Design the piece that carries a brake's friction disc on the motor shaft. The disc must slide freely along it as it wears, yet turn with it; its hole will be cut to suit your shape.

Take z = 0 at the rear end. The shaft is 16 mm, with a key on +x, 5 mm wide and 10 long, standing 2 mm proud. A circlip holds the part at z = 0, and a 20 mm shoulder with a small fillet at z = 11. The disc is phenolic and lies over the first 4.8 mm. Its hole has to pass a 28 mm bearing during assembly and can't reach beyond 34 mm across. The disc is brought on blind, from the rear. Torque is up to 4.2 N m. Quantity is 6,000 a year, dry, near a hot winding.

The disc is soft, so the torque needs broad faces. A hexagon gives six of them and is easy to broach in the disc. At 29 mm across flats the disc's hole passes the 28 mm bearing, and the corners, rounded at 3 mm, reach 32.6 mm, inside the 34 allowed.

Hexagon, keyway and chamfers all run along one axis, so the hub is pressed and sintered, and its 16 mm bore is sized afterwards.

The keyway is 5.03 mm wide and ends 10.3 mm from the axis. It points at a corner, which leaves 6 mm of metal above its middle, but 4.4 from its edges to the nearest flats; under a flat it would be 4.2, so the thinnest wall gains only 0.2. The key sees 4,200/8 = 525 N.

At the rear end a 0.6 mm chamfer round the hexagon leads the disc on. It stops 0.2 mm short of the flats, in a square step that spares the punch a sharp edge, so the disc's hole needs a 45° countersink, 33.5 mm wide at its front mouth, to ride over that step even at the hub's 32.6 mm corners with the disc a little off centre. At the other end the bore is countersunk by 0.6 mm, so the hub seats on the shoulder and not on its fillet.

The part in CadQuery (millimetres):

```python
"""Brake hub."""

import math
import cadquery as cq

HUB_KEY = (5, 10, 3, 2.3)
HUB_SEAT_D = 16
HUB_AF = 29
HUB_R = 3
HUB_L = 11
HUB_CHAMFER = 0.6
HUB_LAND = 0.2


def keyed_bore(diameter, key, seat, length):
    """A bore with a keyway on +x."""
    keyway = (
        cq.Workplane("XY")
        .box(seat / 2 + key[3], key[0] + 0.03, length, centered=(False, True, False))
        .faces(">X")
        .edges("|Z")
        .fillet(0.25)
    )
    return cq.Workplane("XY").circle(diameter / 2).extrude(length).union(keyway)


def hub_hexagon(z, inset=0.0):
    """A rounded hexagonal prism from z to the top of the hub."""
    return (
        cq.Workplane("XY", origin=(0, 0, z))
        .polygon(6, (HUB_AF - 2 * inset) / math.cos(math.radians(30)))
        .extrude(HUB_L - z)
        .edges("|Z")
        .fillet(HUB_R - inset)
    )


def hub_blank():
    """The hub without its bore. One chamfer leads it into the disc, the other clears the fillet at the shaft's shoulder."""
    mouth = HUB_SEAT_D / 2 + HUB_LAND
    lead = hub_hexagon(0, HUB_LAND).faces("<Z").edges().chamfer(HUB_CHAMFER)
    clearance = cq.Workplane(
        obj=cq.Solid.makeCone(mouth, mouth + HUB_CHAMFER, HUB_CHAMFER, pnt=cq.Vector(0, 0, HUB_L - HUB_CHAMFER))
    )
    return hub_hexagon(HUB_CHAMFER).union(lead).cut(clearance)


result = hub_blank().cut(keyed_bore(HUB_SEAT_D, HUB_KEY, HUB_SEAT_D, HUB_L))
```
